Pupils want to add sensors to a kit robot. Each side of its nose gets a rail for them, running straight back and leaning 45 degrees outward.

Datum: axis and end face of an M3 standoff that points forward.

- The standoff's stud is 5 mm long and also takes a 2.4 mm nut.
- A circuit board stands 7 mm behind the datum face. Its top outer corner, radius 3, lies 4 mm outward and 4 mm above the axis, so right in the rail's way.
- Another board begins 61.7 mm behind the datum face; stay ahead of it.
- A third board begins 41.7 mm behind the datum face. Its side edge lies 4 mm outward of the axis and its underside 15.6 mm above it; pass outside it.
- A fourth board, for a lamp, stands 8.6 mm behind the datum face. It reaches 17.5 mm outward of the axis and its top edge lies 5 mm below it; pass above it.
- Six places for M3 screws, 10 mm apart.
- A push of 2 N, square to the rail at its last place, leaves no bend.
- The lean can be reset with a spanner.
- 60,000 a year, indoors, handled by children.

An L-shaped strip does it: a short leg on the stud and a long one as the rail. It is stamped and bent from 1.2 mm aluminium 5052-H32, 7.5 mm wide, with an inner bend radius of 1.2 mm. Strip and nut use 3.6 of the stud's 5 mm.

The short leg has holes 5.5 and 15.5 mm from the bend's outer face. The board's rounded corner reaches 4.4 mm along the lean. Hung by the first hole, the rail's underside would lie at 4.3 mm and touch it. By the second it lies at 14.3 mm and clears it by almost 10.

The long leg is 59.5 mm with six 3.2 mm holes, and ends 58.3 mm behind the datum face. A push of 2 N at the last hole puts 2 × 54.9 = 110 N mm on the short leg's free hole. The section there is 4.3 × 1.2²/6 = 1.03 mm³, so 107 MPa, against a yield near 190. At 45 degrees the rail passes the third board by 4.5 mm. One nut lets the arm turn to another lean, but between about 2 and 26 degrees from upright the rail's edge strikes that board. Past about 95 degrees it strikes the lamp's board. Keep the lean between 35 degrees, where it still clears the third board by 1.9 mm, and 90, where it clears the lamp's by 5 − 3.75 = 1.25 mm. The ends are rounded 0.8 mm.

CAD program (build123d, mm):

```python
"""Sensor arm, drawn upside down: on the robot the rail lies on top.

The origin is the bend's outer corner, at mid-width. The rail runs back along -Y, the short leg along +Z.
The standoff's axis passes through the short leg's hole at z = 15.5, and its end face meets the leg at y = -1.2.
"""

from build123d import *

UP = (Align.CENTER, Align.CENTER, Align.MIN)
GRID = 10
HOLE = 3.2  # clearance for M3
BOARD_MARGIN = 4  # from the outer holes to the edge
SHEET_CORNER = 0.8
ANGLE_T, ANGLE_W, ANGLE_R = 1.2, 7.5, 1.2
ANGLE_FIRST = 5.5  # from the outer face to the first hole
ANGLE_SHORT, ANGLE_LONG = 2, 6  # holes in a leg


def leg_holes(count):
    return [ANGLE_FIRST + k * GRID for k in range(count)]


def leg_length(count):
    return leg_holes(count)[-1] + BOARD_MARGIN


width = ANGLE_W
t = ANGLE_T
radius = ANGLE_R
foot_l = leg_length(ANGLE_LONG)
upright_l = leg_length(ANGLE_SHORT)
d = HOLE
foot_holes = leg_holes(ANGLE_LONG)
upright_holes = leg_holes(ANGLE_SHORT)

with BuildPart() as strip:
    with BuildSketch(Plane.YZ) as section:
        Polygon((0, 0), (0, upright_l), (-t, upright_l), (-t, t), (-foot_l, t), (-foot_l, 0), align=None)
        fillet(section.vertices().sort_by_distance((-t, t, 0))[0], radius)
        fillet(section.vertices().sort_by_distance((0, 0, 0))[0], radius + t)
    extrude(amount=width / 2, both=True)
    ends = strip.edges().filter_by(Axis.Z).group_by(Axis.Y)[0] + strip.edges().filter_by(Axis.Y).group_by(Axis.Z)[-1]
    fillet(ends, SHEET_CORNER)
    with Locations(*[(0, -y, 0) for y in foot_holes]):
        Cylinder(d / 2, t, align=UP, mode=Mode.SUBTRACT)
    with Locations(Plane.XZ):
        with Locations(*[(0, z, 0) for z in upright_holes]):
            Cylinder(d / 2, t, align=UP, mode=Mode.SUBTRACT)

result = strip.part
```
